- Job: pass an air cylinder's lift to a vertical carriage plate.
- Carriage plate: steel, 6 mm thick, with a level top edge.
- Cylinder rod: upright, its axis 33 mm behind the plate's rear face. It ends in an M12 thread 24 mm long above a 16 mm shoulder, and the shoulder is level with the plate's top edge. A nut 18 mm across flats goes on from above.
- Load: 754 N up at full pressure, less when pulling down; several hundred strokes a day.
- 150 a year, in warm, damp air.

With the rod's shoulder level with the plate's edge, a flat tongue laid across both needs no bend or bracket. It is laser-cut from 8 mm S235 and welded along the plate's top.

The load hangs 33 mm behind the plate, so the root sees 754 N × 33 mm = 25 N m. The tongue is 62 mm wide there, which gives 62 × 8² / 6 = 661 mm³ and 38 MPa. It tapers to 44 mm at the free end, where the moment has gone.

The weld has less to hold on to, for the plate's edge is only 6 mm thick. From the middle of that edge the lever is 36 mm, and 27 N m on 62 × 6² / 6 = 372 mm³ makes 73 MPa. The pull down nearly doubles that swing at every stroke, to some 135 MPa. Even a weld right through the edge stands that for only about 0.4 million strokes, under four years at 500 a working day. A fillet behind the plate would not help, for the plate below it is still 6 mm thick.

So the tongue as drawn is too narrow at the plate. It must be 100 mm wide across the edge and taper from the plate's rear face to the same free end, with the weld right through the edge over the whole width. That gives 100 × 6² / 6 = 600 mm³, 45 MPa and a swing under 90 MPa, which such a weld stands for 1.4 million strokes, or eleven years.

The 12.5 mm hole leaves the thread a little room, so the rod finds its own line and the carriage's guides are not forced. The shoulder still bears all round it. Almost 16 mm of metal remains behind the hole, and the nut sits fully on the plate.

CAD program (CadQuery, mm):

```python
"""Carriage tongue, drawn in its place in the machine: y runs to the rear and z up.
The carriage plate's front face lies on y = 613, its rear face on y = 619 and its top edge on z = 773."""

import cadquery as cq

CARRIAGE_Y = 613
CARRIAGE_Z = (530, 773)
LIFT_Y = 652


def make_carriage_tongue():
    return (
        cq.Workplane("XY", origin=(0, 0, CARRIAGE_Z[1]))
        .polyline([(-32, CARRIAGE_Y), (32, CARRIAGE_Y), (22, LIFT_Y + 22), (-22, LIFT_Y + 22)])
        .close()
        .extrude(8)
        .edges("|Z and >Y")
        .fillet(10)
        .faces(">Z")
        .workplane(origin=(0, LIFT_Y, 0))
        .hole(12.5)
    )


result = make_carriage_tongue()
```
